Guests reach into a delivery robot's bay through this glossy black surround. Datum: on the floor midway between the drive wheels; x across, y rearward, z up, mm.
- It fills a field in the white front shell, 3 thick and curved: from z = 510 to 882.5, 149 to each side at the bottom, widening to 155, lower corners 45. It is bonded to the shell from behind.
- The door behind it is a cylinder of radius 180 about an upright axis at y = −22. It must pass freely, with no gap for a finger.
- Clear opening: at least 250 × 280, between z = 515 and 840; the door's drive lies above.
- A camera window, 130 × 34 and 3 thick, sits centred at z = 861.5, flush. The camera's view needs the middle 84 mm free at its upper edge.
- A light bar, 4.5 deep, is bonded on top and must be located sideways.
- A 10 kg bag may rest on the sill.
- One straight mould pull. 2,000 a year.

It is seen close up and leaned on, so I mould it in black PC-ABS, which is tougher than ABS. It is drawn forward.

The face continues the shell's curve, 3 mm thick, with a 0.5 mm seam. Behind the shell runs a lip 1.75 mm thick that overlaps it by 6 mm, and by 20 mm under the sill, for the bond.

The doorway is 278 × 317 mm at its narrowest, from z = 519 to 836, so it ends below the door's drive. Its reveal runs back to 2 mm from the door, which leaves no room for a finger, and opens 1.5° toward the guest as draft. At the sill the reveal is about 32 mm deep in the middle and 50 mm near the corners. A 10 kg bag 100 mm wide on its edge gives at most 100 × 50 / (100 × 3² / 6) = 33 MPa in the sill. The same moment passes on into the shell through the lip, which is only 1.75 mm thick. Over the same width a plain lip would take it at 100 × 32 / (100 × 1.75² / 6) = 63 MPa in the middle and 98 MPa near the corners, and PC-ABS yields at about 55 MPa. So six upright ribs, 30 mm apart, join lip and sill. They are 20 mm deep, 1.8 mm thick at the lip and 1.4 mm at their rear edge, and end over 9 mm from the door. At least three stand under the bag, and take the moment at 100 × 50 / (3 × 1.4 × 20² / 6) = 18 MPa. An overlap of 6 mm would load the bond with 6 × 100 × 50 / (100 × 6²) = 8.3 MPa; the 20 mm under the sill bring that down to 0.75 MPa. Below the lip the 3 mm shell sees no more than the sill's 33 MPa, and its ABS yields at about 40 MPa.

The camera window lies on a ledge 3 mm wide, which is left out along the upper edge over the middle 84 mm. Six pegs on the top edge, each 10 × 1.3 mm and 2.5 mm high, locate the light bar.

CAD program (CadQuery, mm):

```python
"""Door frame."""

import math
import cadquery as cq

BODY_PLAN = (216, 250, 400, 162, 1150)
BODY_TAPER = (19 / 600, 37 / 600)  # lean of flanks and of front and back
PARTING_LEAN = 20  # each flank's widest line lies this far past the seam, for draft
WALL = 3
SEAM = 0.5
GATE_POCKET = (6, 4, 0.6)  # room for the stub of a neighbour's gate
CEILING_Z, BODY_Z = (300, 330), (330.5, 912)
FRAME_Z, FRAME_HALF, FRAME_R = (510, 882.5), (149, 156), 45
OPENING_Z, OPENING_HALF, OPENING_R = (519, 836), 139, 36
FRAME_LIP_Z = 870
REVEAL_R = 0.6
SILL_LIP = (200, 20)  # width and overlap of the lip under the sill, where it hands a bag's moment to the shell
SILL_RIB = (1.4, 24)  # thickness at the tip, and height
SILL_RIBS = [(side * x, y) for side in (-1, 1) for x, y in ((15, -211), (45, -209), (75, -204))]  # x, y of the tip
PEG = (10, 1.3, 2.5)
PEG_INSET = 1.6
PEG_XS = (-135, -85, -30, 30, 85, 135)
LEDGE_W, LEDGE_T, LEDGE_RIM, LEDGE_GAP = 3, 1.4, 4, 84  # behind the camera window
CAMERA_WINDOW, WINDOW_RADII, WINDOW_Z = (130, 34), (4, 26), 861.5  # the arch under the light
DOOR_Y = -22
DOOR_R = 180
DOOR_GAP = 2


def slope(degrees):
    return math.tan(math.radians(degrees))


def drafted(centre, size, radius, height, draft):
    """A round-cornered block that runs forward from centre and narrows by draft degrees over its height."""
    less = height * slope(draft)
    near, far = (
        cq.Sketch()
        .rect(size[0] - 2 * inset, size[1] - 2 * inset)
        .vertices()
        .fillet(max(radius - inset, 0.3))
        for inset in (0, less)
    )
    return (
        cq.Workplane("XZ", origin=centre)
        .placeSketch(near, far.moved(cq.Location((0, 0, height))))
        .loft(ruled=True)
    )


def oblong(z, a, b, front, corner, flank):
    """Eight tangent arcs at height z; the part ahead of y = 0 is the front half of a plan."""
    b += PARTING_LEAN
    side, nose = cq.Vector(a - flank, 0), cq.Vector(0, b - front)
    apart, way = (nose - side).Length, (nose - side).normalized()
    along = ((flank - corner) ** 2 - (front - corner) ** 2 + apart**2) / (2 * apart)
    centre = side + way * along + cq.Vector(-way.y, way.x) * math.sqrt((flank - corner) ** 2 - along**2)
    p, q = (centre + (centre - c).normalized() * corner for c in (side, nose))
    mid = centre + ((p + q) * 0.5 - centre).normalized() * corner

    def at(v, i, j):
        return (v.x * i, v.y * j + PARTING_LEAN)

    return (
        cq.Workplane("XY", origin=(0, 0, z))
        .moveTo(*at(p, 1, -1))
        .threePointArc((a, PARTING_LEAN), at(p, 1, 1))
        .threePointArc(at(mid, 1, 1), at(q, 1, 1))
        .threePointArc((0, b + PARTING_LEAN), at(q, -1, 1))
        .threePointArc(at(mid, -1, 1), at(p, -1, 1))
        .threePointArc((-a, PARTING_LEAN), at(p, -1, -1))
        .threePointArc(at(mid, -1, -1), at(q, -1, -1))
        .threePointArc((0, -b + PARTING_LEAN), at(q, 1, -1))
        .threePointArc(at(mid, 1, -1), at(p, 1, -1))
        .close()
    )


def body_sizes(z, inset):
    across, along = (rate * (z - CEILING_Z[0]) for rate in BODY_TAPER)
    return [size - inset - (along if k == 1 else across) for k, size in enumerate(BODY_PLAN)]


def body_skin(inset=0):
    """The body's front; its rounded shoulder lies above the frame and is left out."""
    wires = [oblong(z, *body_sizes(z, inset)).val() for z in (BODY_Z[0], BODY_Z[1] - inset)]
    return cq.Workplane(obj=cq.Solid.makeLoft(wires, True))


def black_front(inset, z1=BODY_Z[1] + 10):
    """The field of the front that the frame, the light bar and the cover above them take up, up to a height."""
    bottom, top = FRAME_Z[0] + inset, BODY_Z[1] + 20
    low, high = (half - inset for half in FRAME_HALF)
    end = low + (high - low) * (z1 - bottom) / (top - bottom)
    return (
        cq.Workplane("XZ", origin=(0, -100, 0))
        .polyline([(-low, bottom), (low, bottom), (end, z1), (-end, z1)])
        .close()
        .extrude(170)
        .edges("|Y")
        .edges("<Z")
        .fillet(FRAME_R - inset)
    )


def doorway(grow):
    """The opening in the door frame, which widens toward the guest; it ends below the door's drive."""
    size = (2 * (OPENING_HALF + grow), OPENING_Z[1] - OPENING_Z[0] + 2 * grow)
    return drafted((0, -125, sum(OPENING_Z) / 2), size, OPENING_R + grow, 130, -1.5)


def under_sill(low, top):
    """A field along the straight part of the sill, between two heights above the frame's lower edge."""
    return drafted((0, -215, FRAME_Z[0] + (low + top) / 2), (SILL_LIP[0], top - low), 1, 30, -1)


def diffuser_pegs():
    z, height = FRAME_Z[1] - 0.5, PEG[2] + 0.5
    outer = oblong(z, *body_sizes(FRAME_Z[1], PEG_INSET)).extrude(height)
    inner = oblong(z, *body_sizes(FRAME_Z[1], PEG_INSET + PEG[1])).extrude(height)
    stripes = (
        cq.Workplane("XY", origin=(0, -BODY_PLAN[1] / 2, z))
        .pushPoints([(x, 0) for x in PEG_XS])
        .rect(PEG[0], BODY_PLAN[1])
        .extrude(height)
    )
    return stripes.intersect(outer).cut(inner)


def window_rebate():
    """The camera's port, less the ledge that the window is bonded on; the ledge breaks off over the lenses, and a pocket in the sill takes the window's gate."""
    view = cq.Workplane("XY", origin=(-LEDGE_GAP / 2, -250, WINDOW_Z)).box(
        LEDGE_GAP, 100, CAMERA_WINDOW[1], centered=False
    )
    pocket_z = WINDOW_Z - (CAMERA_WINDOW[1] - GATE_POCKET[1]) / 2 - GATE_POCKET[2] - 0.3
    pocket = drafted((0, -212, pocket_z), GATE_POCKET[:2], 0.5, 8, -1)
    ledge = body_skin(WALL + 0.05).cut(camera_port(-LEDGE_W)).cut(view)
    return camera_port(0).union(pocket).cut(ledge)


def camera_port(grow):
    near, far = (
        cq.Sketch()
        .rect(*(s + 2 * more for s in CAMERA_WINDOW))
        .vertices("<Y")
        .fillet(WINDOW_RADII[0] + more)
        .reset()
        .vertices(">Y")
        .fillet(WINDOW_RADII[1] + more)
        .reset()
        for more in (grow, grow + 30 * slope(1))
    )
    return (
        cq.Workplane("XZ", origin=(0, -195, WINDOW_Z))
        .placeSketch(near, far.moved(cq.Location((0, 0, 30))))
        .loft(ruled=True)
    )


def on_reveal(edge):
    """Whether an edge runs where the doorway's rim meets the inside of the wall."""
    return all(
        FRAME_Z[0] + 2 < end.z < FRAME_LIP_Z and math.hypot(end.x, end.y - DOOR_Y) > DOOR_R + DOOR_GAP + 1
        for end in (edge.startPoint(), edge.endPoint())
    )


frame = body_skin().intersect(black_front(SEAM, z1=FRAME_Z[1])).cut(body_skin(WALL))
door_sweep = cq.Workplane("XY", origin=(0, DOOR_Y, 0)).circle(DOOR_R + DOOR_GAP).extrude(BODY_Z[1])
frame = frame.union(doorway(WALL).intersect(body_skin(1)).cut(door_sweep))
frame = frame.edges().filter(on_reveal).fillet(REVEAL_R)

# lip bonded behind the white shell
border = black_front(-6, FRAME_LIP_Z).cut(black_front(2.5)).union(under_sill(-SILL_LIP[1], 0))
frame = frame.union(
    body_skin(WALL - 0.5)
    .intersect(black_front(SEAM - 0.1, z1=FRAME_LIP_Z + 1))
    .cut(black_front(2.7))
    .cut(body_skin(WALL + 1))
)
frame = frame.union(body_skin(WALL + 0.05).intersect(border).cut(body_skin(WALL + 1.8)))

# closes the groove between lip and sill
frame = frame.union(body_skin(WALL - 0.5).intersect(under_sill(1.2, 4.5)).cut(body_skin(WALL + 1.4)))

for x, y in SILL_RIBS:
    rib = drafted((x, y, FRAME_Z[0] - 7), SILL_RIB, 0.5, 30, -0.5)
    frame = frame.union(rib.intersect(body_skin(WALL + 1)))

frame = frame.cut(doorway(0))
frame = frame.union(
    body_skin(WALL - 0.5)
    .intersect(camera_port(LEDGE_RIM))
    .intersect(black_front(SEAM, z1=FRAME_Z[1]))
    .cut(body_skin(WALL + LEDGE_T))
)
frame = frame.cut(window_rebate())
frame = frame.union(diffuser_pegs())

result = frame
```
